Design the front corner post of a small freezer rack with three drawers. It ties together four horizontal levels, each with a flat side flange 14 mm high; the flanges lie in one vertical plane, with their centres 7, 74, 141 and 195 mm above the base. Outside that plane there are 2 mm to the edge of the rack's place, inside it the drawers pass, and the rack is 202 mm high. The post takes about a quarter of the full rack's 49 N when it is lifted by its top, and helps to keep the frame from swaying when a drawer is jerked with 100 N. The sides should stay open to cold air, at -86 °C. Yearly need: 2,000.

With 2 mm of room outside the flanges and drawers running inside, a flat strip is the natural form. I use stainless steel 304, 1 mm thick, which leaves another millimetre to the edge of the place. The strip is 25 mm wide, so most of the side stays open to the air.

It is 199 mm long, from the base to past the top joint at 195 mm. Each level gets two spot welds, 13 mm apart along the flange. A single spot would act as a pivot when a drawer is jerked; two make a couple that resists sway.

The strip is laser-cut and deburred, with no bends. Its corners are rounded to 1 mm, since hands and gloves pass them at every use.

The model, in CadQuery:

```python
"""Upright. Front corner strip, welded twice to each of the four levels.

Drawn lying flat: Y is the height above the base, and +Z faces out of the rack.
"""

import cadquery as cq

UPRIGHT_T = 1
CORNER_R = 1  # the strip's four corners
SPOT_D, SPOT_DEPTH = 3, 0.1  # electrode dents, drawn on the pieces although they come with welding
HEIGHT = 202
TIERS, TIER_PITCH = 3, 67
FLANGE = 14
UPRIGHT_W, UPRIGHT_H = 25, 199
SHELF_Z = [tier * TIER_PITCH for tier in range(TIERS)]
JOINT_Z = [z + FLANGE / 2 for z in SHELF_Z] + [HEIGHT - FLANGE / 2]
SPOT_PITCH = 13
SIDES = (-1, 1)
UPRIGHT_SPOTS = [((UPRIGHT_W + s * SPOT_PITCH) / 2, z) for z in JOINT_Z for s in SIDES]

upright = (
    cq.Workplane("XY")
    .box(UPRIGHT_W, UPRIGHT_H, UPRIGHT_T, centered=False)
    .edges("|Z")
    .fillet(CORNER_R)
    .faces(">Z")
    .workplane(origin=(0, 0, 0))
    .pushPoints(UPRIGHT_SPOTS)
    .circle(SPOT_D / 2)
    .cutBlind(-SPOT_DEPTH)
)

result = upright
```
